- Carries a GPS and compass head, about 20 g, high above a drone's power leads. The compass's heading must come back the same after dismantling.
- Heights count from the ledge in the foot on which the mast stands.
- Foot: 6.1 mm bore, 9 mm deep. An M3 screw comes in level at 2.5 mm, with a dog point 2 mm across that reaches 0.8 mm into the bore.
- Head: 6.2 mm socket. Its closed end slopes at 30°, crosses the axis at 251.5 mm and rises towards the cable's side.
- Cable: 2 mm, 2.6 mm where sleeved. It enters from outside at about 241 mm and leaves through the foot's open bottom. Seen from above, the screw is 150° clockwise from it.
- Rotors shake the aircraft at 82 to 137 Hz.
- Outdoors; one a year.

The cable has to run inside, so a tube is the obvious stock: 6063-T6, 6 mm outside with 1 mm walls. It is non-magnetic beside the compass, and its 4 mm bore passes the sleeved cable. Sawing and two drilled holes finish it.

With 20 g on about 242 mm of free length, the stiffness is 3 × 69,000 × 51 / 242³ = 0.75 N/mm. That puts the sway near 29 Hz, well below the rotors.

Both ends fix the heading. The top is sawn at 30° to match the head's socket, so the head fits one way only. Near the foot, a 2.05 mm hole takes the screw's 2 mm point, which leaves about half a degree of play either way. The point is shorter than the wall is thick, so it stays clear of the cable.

The cable enters through a 4 mm hole in one wall, 240.5 mm up, on the side where the top is highest.

The part in FreeCAD (millimetres):

```python
"""Mast. Here z = 0 lies 7 mm above the ledge on which it stands, and x points to the cable's side."""

import math
import FreeCAD as App
import Part
from FreeCAD import Vector

MAST_D, MAST_WALL, MAST_FOOT_Z, MAST_TOP_Z = 6, 1, -7, 244.5
MAST_MITRE = 30
DOG_HOLE = 2.05
MAST_SCREW = 90
MAST_SCREW_Z = -4.5
MAST_HOLE = 4
MAST_HOLE_Z = 233.5
MAST_HOLE_ANGLE = 240
MAST_HOLES = [(MAST_HOLE, MAST_HOLE_Z, 0), (DOG_HOLE, MAST_SCREW_Z, MAST_SCREW - MAST_HOLE_ANGLE)]


def tan(a):
    return math.tan(math.radians(a))


def section(points, y=0):
    corners = [Vector(x, y, z) for x, z in points]
    return Part.Face(Part.makePolygon(corners + corners[:1]))


def mitred_rod(d):
    """A rod that hangs under the slope of the mast's top."""
    length, rise = MAST_TOP_Z - MAST_FOOT_Z, d * tan(MAST_MITRE)
    rod = Part.makeCylinder(d / 2, 2 * length, Vector(0, 0, -length))
    above = section([(-d, -rise), (d, rise), (d, 2 * length), (-d, 2 * length)], -d)
    return rod.cut(above.extrude(Vector(0, 2 * d, 0)))


mast = mitred_rod(MAST_D).translated(Vector(0, 0, MAST_TOP_Z))
length = MAST_TOP_Z - MAST_FOOT_Z
mast = mast.cut(Part.makeCylinder(MAST_D / 2 - MAST_WALL, 2 * length + MAST_D,
                                  Vector(0, 0, MAST_TOP_Z + length), Vector(0, 0, -1)))
for d, z, angle in MAST_HOLES:
    hole = Part.makeCylinder(d / 2, MAST_D)
    hole.Placement = App.Placement(
        Vector(0, 0, z),
        App.Rotation(Vector(0, 0, 1), angle) * App.Rotation(Vector(0, 1, 0), 90))
    mast = mast.cut(hole)

result = mast
Part.show(result)
```
